- Holds the top of a drone's landing leg under its frame. This is the hand for the right front leg; turned half round, it also serves the left rear.
- Frame: a flat horizontal underside with two M5 bolts, 26 mm ahead of and behind the point where the leg's axis meets it.
- Leg: aluminium tube 18 mm outside, 15 mm inside. It runs down 22° forward and 9° outboard. Its end lies 7 mm below the frame along its axis, and a sideways 4.5 mm hole crosses it at 43 mm. At the ground the tube bends back into a skid and rises again as the other leg on that side, which leans 22° the opposite way. Two cross braces bolt this skid to the one on the other side.
- A hard landing pushes 140 N up at the skid's pad, about 40 mm outboard of the socket and level with it fore and aft.
- The leg must come out for replacement and mustn't rattle.
- Ten thousand a year, outdoors.

The leg meets the frame at a compound angle, so I put the angle into the casting. The tool opens along the leg's axis, and the mounting face is formed as a slanted plane. Then the frame needs only plain vertical holes.

Landing load goes straight up the tube onto a shoulder at the bottom of the bore, not through the bolt. A hard landing also bends the joint with 140 N × 40 mm = 5.6 N m, which the 45 mm deep bore takes.

The bore is cast with a taper, 17.5 mm wide at the mouth and 15.5 mm at the shoulder, then bored to 18.1 mm with a square shoulder for an 18 mm tube. A slit 3.4 mm wide and 37 mm long lets an M4 bolt, 9 mm from the mouth, close the walls on the leg. They are about 3 mm thick there, thin enough to flex. A skid's two legs lean apart, so neither slides out of a socket that is bolted down. To change one, unbolt the cross braces from its skid, then undo the M5 bolts and lower the skid with its sockets; with the M4 bolt out, each socket then slides off. The flange is 5 mm thick and narrows toward its two M5 holes. A380, die-cast, bored and drilled.

The part in CadQuery (millimetres):

```python
"""Leg socket B."""

import math
import cadquery as cq

CLEARANCE = {3: 3.4, 4: 4.5, 5: 5.5}

LEG_LEAN = 22
LEG_SPLAY = 9
SKID_D = 18
SKID_WALL = 1.5
LEG_INSET = 7
SOCKET_PITCH, SOCKET_FLANGE, SOCKET_LENGTH, SOCKET_WIDTH, SOCKET_BOLT = 26, 5, 52, 26, 43
SOCKET_BORE, SOCKET_SLIT = SKID_D + 0.1, (3.4, 37)  # the leg stands on the bore's floor, and the bolt draws the slit shut


def downward(z):
    """A workplane at height z that extrudes toward -z."""
    return cq.Workplane(cq.Plane((0, 0, z), (1, 0, 0), (0, 0, -1)))


def socket_seat(side):
    """The face that lies against the frame; the socket's own z is the leg's axis."""
    lean = cq.Location((0, 0, 0), (1, 0, 0), LEG_LEAN)
    splay = cq.Location((0, 0, 0), (0, 1, 0), side * LEG_SPLAY)
    return cq.Workplane(cq.Plane(lean * splay))


def leg_socket_casting(side):
    flange_outline = (
        cq.Sketch()
        .polygon([(-9, -35), (9, -35), (16, -9), (16, 9), (9, 35), (-9, 35), (-16, 9), (-16, -9), (-9, -35)])
        .vertices("<X or >X").fillet(12)
        .reset()
        .vertices("<Y or >Y").fillet(7)
        .reset()
    )
    column_outline = cq.Sketch().rect(SOCKET_WIDTH, SOCKET_WIDTH).vertices().fillet(10).reset()

    flange = downward(20).placeSketch(flange_outline).extrude(45, taper=1)
    below_flange = socket_seat(side).workplane(offset=-SOCKET_FLANGE).rect(200, 200).extrude(-100)
    column = downward(10).placeSketch(column_outline).extrude(10 + SOCKET_LENGTH, taper=1)
    above_seat = socket_seat(side).rect(200, 200).extrude(100)

    core = (
        cq.Workplane("XY", origin=(0, 0, -LEG_INSET - 1))
        .circle((SKID_D - 2 * SKID_WALL - 1) / 2)
        .extrude(LEG_INSET + 11, taper=3)
    )
    slit = (
        cq.Workplane("XY", origin=(0, 0, -SOCKET_LENGTH))
        .rect(SOCKET_SLIT[0], 40)
        .extrude(SOCKET_SLIT[1], taper=1.3)
        .faces(">Z").edges().fillet(0.6)
    )
    return flange.cut(below_flange).union(column).cut(above_seat).cut(core).cut(slit)


side = -1

r = SOCKET_BORE / 2
leg_bore = (
    cq.Workplane("XZ")
    .polyline([(0, -SOCKET_LENGTH), (r + 0.6, -SOCKET_LENGTH), (r, 0.6 - SOCKET_LENGTH), (r, -LEG_INSET), (0, -LEG_INSET)])
    .close()
    .revolve(360, (0, 0, 0), (0, 1, 0))
)
bolt_hole = (
    cq.Workplane("YZ", origin=(0, 0, -SOCKET_BOLT))
    .circle(CLEARANCE[4] / 2)
    .extrude(SOCKET_WIDTH / 2, both=True)
)
flange_holes = (
    socket_seat(side)
    .pushPoints([(0, -SOCKET_PITCH), (0, SOCKET_PITCH)])
    .circle(CLEARANCE[5] / 2)
    .extrude(SOCKET_FLANGE + 1, both=True)
)

result = leg_socket_casting(side).cut(leg_bore).cut(bolt_hole).cut(flange_holes)
```
